Fitters in work gloves set the temperature of a pipe welder with this dial, so it must be easy to turn and to read. Datum: the face of the flat cover that it sits on, on the spindle's axis.

The spindle is a 6 mm D, 4.6 mm over the flat, with its tip 22 mm above the cover; the flat is 12 mm long. A split spring sleeve, 0.3 mm thick and 9 mm long, goes between spindle and knob and grips both. Two screw heads, 8 mm across and 3.1 mm high, stand on the cover 14 mm from the axis and must be cleared. The cover is 52 mm wide.

Turning takes 0.05 N m. The range is 270° clockwise: the end stop at 0°, where the spindle's flat faces the top, 50 °C at 45°, then 9° for each 10 K up to 300 °C, read at the top. Dust and warmth, but no direct heat. 50,000 a year.

The cover's width gives the skirt its size: 51 mm, so the ticks are as far apart as they can be. There is one for each 10 K, longer at every 50 K, sunk 0.25 mm so that they don't wear off. With ticks alone, a fitter would have to count five long ones from 50 °C and then a short one to find 260 °C. So the six long ticks from 50 to 300 °C have their figures, 3 mm high and sunk 0.25 mm, in the 6 mm between tick and grip, and 260 °C is one tick past the 250.

On the skirt stands an eight-sided grip, 28 mm across flats, which a glove can't slip on. Turning needs only 0.05 / 0.014 = 3.6 N at the flats.

It is injection moulded in PA6, hollow, with 2 mm walls and 2° of draft. The hollow also clears the screw heads. A separate hub with a 1.5 mm wall, tied in by two crossed ribs, avoids a thick middle that would sink. Its D-shaped bore measures 6.65 mm at the floor, just over the 6.6 mm of spindle and sleeve, and widens towards the mouth for the core.

The bore's floor rests on the spindle's tip, 21 mm above the knob's rim. That holds the skirt 1 mm off the cover, so it turns freely.

The part in CadQuery (millimetres):

```python
"""Knob. z = 0 is its rim, 1 mm above the cover's face, and +z points away from the cover; +y is the top at the end stop.
SPINDLE_L counts from the back of the cover, which is T thick."""

import math

import cadquery as cq

T = 1
KNOB_D, KNOB_H, KNOB_GAP, KNOB_WALL, KNOB_DRAFT = 51, 23.5, 1, 2, 2
SKIRT_RIM, SKIRT_H, KNOB_FLATS = 1.8, 6.5, 28
DISH_D, DISH_DEPTH = 22, 0.4
HUB_WALL, HUB_L, HUB_BORE, RIB_T = 1.5, 11.5, 6.65, 1.2  # at its floor the bore takes spindle and spring with 0.05 to spare
DIAL_TURN, TICK_FIRST, TICK_STEP, TICK_DEPTH = 270, 45, 9, 0.25  # a tick for each 10 K from 50 to 300 C, read at the top
LONG_TICK, SHORT_TICK = (4.5, 0.9), (3, 0.5)
FIGURE_H, FIGURE_W, FIGURE_LINE, FIGURE_PITCH, FIGURE_R = 3, 1.8, 0.5, 2.5, 17  # they stand midway between tick and grip
STROKES = {  # of each figure, from (x, y) to (x, y), in halves of its width and height
    "0": [(-1, -1, -1, 1), (1, -1, 1, 1), (-1, 1, 1, 1), (-1, -1, 1, -1)],
    "1": [(0, -1, 0, 1)],
    "2": [(-1, 1, 1, 1), (1, 0, 1, 1), (-1, 0, 1, 0), (-1, -1, -1, 0), (-1, -1, 1, -1)],
    "3": [(-1, 1, 1, 1), (-1, 0, 1, 0), (-1, -1, 1, -1), (1, -1, 1, 1)],
    "5": [(-1, 1, 1, 1), (-1, 0, -1, 1), (-1, 0, 1, 0), (1, -1, 1, 0), (-1, -1, 1, -1)],
}
SPINDLE_D = 6
SPINDLE_FLAT = 4.6
SPINDLE_L = 23
KNOB_SEAT = SPINDLE_L - T - KNOB_GAP  # the spindle's tip bears here


def knob_body(wall=0, sunk=0):
    """Skirt and eight-sided grip; with a wall, the room inside them; sunk lowers the skirt's face."""
    rim, root = KNOB_D / 2 - wall, KNOB_FLATS / 2 - wall
    slope = 2 * (SKIRT_H - SKIRT_RIM) / (KNOB_D - KNOB_FLATS)
    rise = wall * slope - wall - sunk
    skirt = (
        cq.Workplane("XZ")
        .polyline([(0, 0), (rim, 0), (rim - 0.05, SKIRT_RIM + rise), (root - 1, SKIRT_H + slope + rise), (0, SKIRT_H + slope + rise)])
        .close()
        .revolve(360, (0, 0, 0), (0, 1, 0))
    )
    corner = (root + 0.2) / math.cos(math.radians(22.5))
    angles = [math.radians(22.5 + 45 * i) for i in range(8)]
    grip = (
        cq.Workplane("XY")
        .polyline([(corner * math.cos(a), corner * math.sin(a)) for a in angles])
        .close()
        .extrude(KNOB_H - wall, taper=KNOB_DRAFT)
    )
    return skirt.union(grip).faces(">Z").edges().fillet(0.8 if wall else 0.3)


def spindle_section(plane, d):
    """The spindle's D, grown evenly to this diameter."""
    y = SPINDLE_FLAT - SPINDLE_D + d / 2
    x = math.sqrt((d / 2) ** 2 - y**2)
    return plane.moveTo(-x, y).threePointArc((0, -d / 2), (x, y)).close()


def figures(number):
    """The number in straight strokes, upright at the top of the skirt."""
    w, h = (FIGURE_W - FIGURE_LINE) / 2, (FIGURE_H - FIGURE_LINE) / 2
    digits = str(number)
    drawn = cq.Workplane("XY")
    for i, digit in enumerate(digits):
        middle = (i - (len(digits) - 1) / 2) * FIGURE_PITCH
        for x1, y1, x2, y2 in STROKES[digit]:
            stroke = (
                cq.Workplane("XY")
                .box((x2 - x1) * w + FIGURE_LINE, (y2 - y1) * h + FIGURE_LINE, SKIRT_H, centered=(True, True, False))
                .translate((middle + (x1 + x2) / 2 * w, FIGURE_R + (y1 + y2) / 2 * h, 0))
            )
            drawn = drawn.union(stroke)
    return drawn


ticks = cq.Workplane("XY")
for angle in (0, *range(TICK_FIRST, DIAL_TURN + 1, TICK_STEP)):
    length, width = SHORT_TICK if angle % TICK_FIRST else LONG_TICK
    tick = (
        cq.Workplane("XY")
        .box(length, width, SKIRT_H, centered=(True, True, False))
        .translate((KNOB_D / 2 - 0.8 - length / 2, 0, 0))
        .rotate((0, 0, 0), (0, 0, 1), 90 + angle)
    )
    ticks = ticks.union(tick)
for angle in range(TICK_FIRST, DIAL_TURN + 1, TICK_FIRST):  # 50 to 300 C, at the long ticks
    ticks = ticks.union(figures(angle * 10 // TICK_STEP).rotate((0, 0, 0), (0, 0, 1), angle))
ticks = ticks.cut(knob_body(sunk=TICK_DEPTH))

dish = cq.Workplane(
    obj=cq.Solid.makeCone(DISH_D / 2 - DISH_DEPTH, DISH_D / 2, DISH_DEPTH, pnt=cq.Vector(0, 0, KNOB_H - DISH_DEPTH))
)

# hub and ribs narrow towards the open end
hub_h = HUB_L + 0.5
hub_d = HUB_BORE + 2 * HUB_WALL
rib_l = KNOB_FLATS - 2 * KNOB_WALL
draft = 2 * hub_h * math.tan(math.radians(0.55))
hub = spindle_section(cq.Workplane("XY", origin=(0, 0, KNOB_SEAT + 0.5)), hub_d)
hub = spindle_section(hub.workplane(offset=-hub_h), hub_d - draft).loft()
rib = (
    cq.Workplane("XY", origin=(0, 0, KNOB_SEAT + 0.5))
    .rect(rib_l, RIB_T)
    .workplane(offset=-hub_h)
    .rect(rib_l - draft, RIB_T - draft)
    .loft()
)
hub = hub.union(rib).union(rib.rotate((0, 0, 0), (0, 0, 1), 90))

# takes the spring for a 6 mm D spindle
bore = spindle_section(cq.Workplane("XY", origin=(0, 0, KNOB_SEAT)), HUB_BORE)
bore = spindle_section(bore.workplane(offset=-HUB_L), HUB_BORE + 2 * HUB_L * math.tan(math.radians(0.55))).loft()

knob = knob_body().cut(ticks).cut(dish).cut(knob_body(KNOB_WALL)).union(hub).cut(bore)

# the bore's mouth
mouth = KNOB_SEAT - HUB_L
knob = knob.edges(cq.selectors.BoxSelector((-1, -3, mouth - 0.1), (1, 3, mouth + 0.1))).chamfer(0.4)

result = knob
```
